- Joins a lift cylinder's rod to the swinging link frame of an implement hitch.
- Stack along the pin, from the inner face outward: lift arm 12.7 mm; gap of 102.1 mm holding the rod's eye, 100.3 mm wide; lower link 15.9 mm. Total 130.7 mm.
- All three have 19.3 mm bores.
- The edge of a rubber track runs 53 mm outside the lower link, and the disc of the track's front wheel 98 mm outside it. At every height of the hitch one or the other stands before the pin's end. Inward of the lift arm there is room to draw the pin.
- The plates are welded and powder-coated, so the stack can grow by up to 1 mm.
- The cylinder pulls with 14 kN. The joint turns some 40 degrees at each lift.
- It has to come out in the field with simple tools, and must not work loose on rough ground.
- Wet, dusty surroundings.
- 300 a year.

With 19.3 mm bores the pin is 19 mm. It is sheared at two faces: 14,000 / (2 × 283) = 25 MPa, so ordinary C45 turned from bar does the job. The rod's eye fills the gap to within 0.9 mm a side, which keeps bending low.

The inner end has a head 29 mm across and 6 mm thick. The outer one has a groove for a standard 19 mm circlip, 18 mm in diameter and 1.3 mm wide. A circlip comes off with pliers and has no legs to catch on stems. The track leaves 46 mm beyond the pin's end, and its wheel 91 mm, both too little for straight pliers, so the tips must be bent by 90 degrees and come in from the front. The pin then draws out inward.

The groove starts 131.9 mm from the head, 1.2 mm beyond the nominal stack. Without that play, paint and weld spread could stop the circlip from entering. Beyond the groove's start the pin runs on for 6 mm to back the ring, and its tip is chamfered for entry.

The model, in build123d:

```python
"""Rod pin."""

from build123d import *

T10 = 9.53
T13 = 12.7
T16 = 15.88
HITCH_SPAN = 683
TOP_PIN = 19
HITCH_BALL = (44, 35)
BALL_Y, CYLINDER_Y, EYE_WIDTH = (HITCH_SPAN + HITCH_BALL[1]) / 2, 300, 30
LINK_Y = BALL_Y - T16 / 2
LIFT_ARM_Y = 2 * CYLINDER_Y - LINK_Y - T13


def outline(points):
    """A polygon; a third number rounds that corner."""
    with BuildSketch() as sketch:
        area = sum(a[0] * b[1] - b[0] * a[1] for a, b in zip(points, points[1:] + points[:1]))
        Polygon(*[p[:2] for p in (points if area > 0 else points[::-1])], align=None)
        for x, y, *r in points:
            if r and r[0]:
                fillet(sketch.vertices().sort_by_distance((x, y, 0))[0], r[0])
    return sketch.sketch


def revolved(profile):
    """A round piece from its half section, (diameter, z)."""
    with BuildPart() as piece:
        with BuildSketch(Plane.XZ):
            add(outline([(d / 2, z) for d, z in profile]))
        revolve(axis=Axis.Z)
    return piece.part


CLEVIS, RING = EYE_WIDTH + 1 + 2 * T10, (18, 1.2, 1.3)  # DIN 471 for a 19 shaft: groove, ring, groove's width
RINGED_PINS = {"Cylinder pin": CLEVIS, "Rod pin": LINK_Y + T16 - LIFT_ARM_Y}  # grip
PIN_HEAD = 6
PIN_PLAY = 1.2


def pin(d, tip, groove=(), head=PIN_HEAD):
    return revolved([(0, tip), (d - 3, tip), (d, tip + 1.5), *groove, (d, 0), (d + 10, 0), (d + 10, head - 1), (d + 8, head), (0, head)])


grip = RINGED_PINS["Rod pin"]

z = -grip - PIN_PLAY

result = pin(TOP_PIN, z - 6, [(TOP_PIN, z - RING[2]), (RING[0], z - RING[2]), (RING[0], z), (TOP_PIN, z)])
```
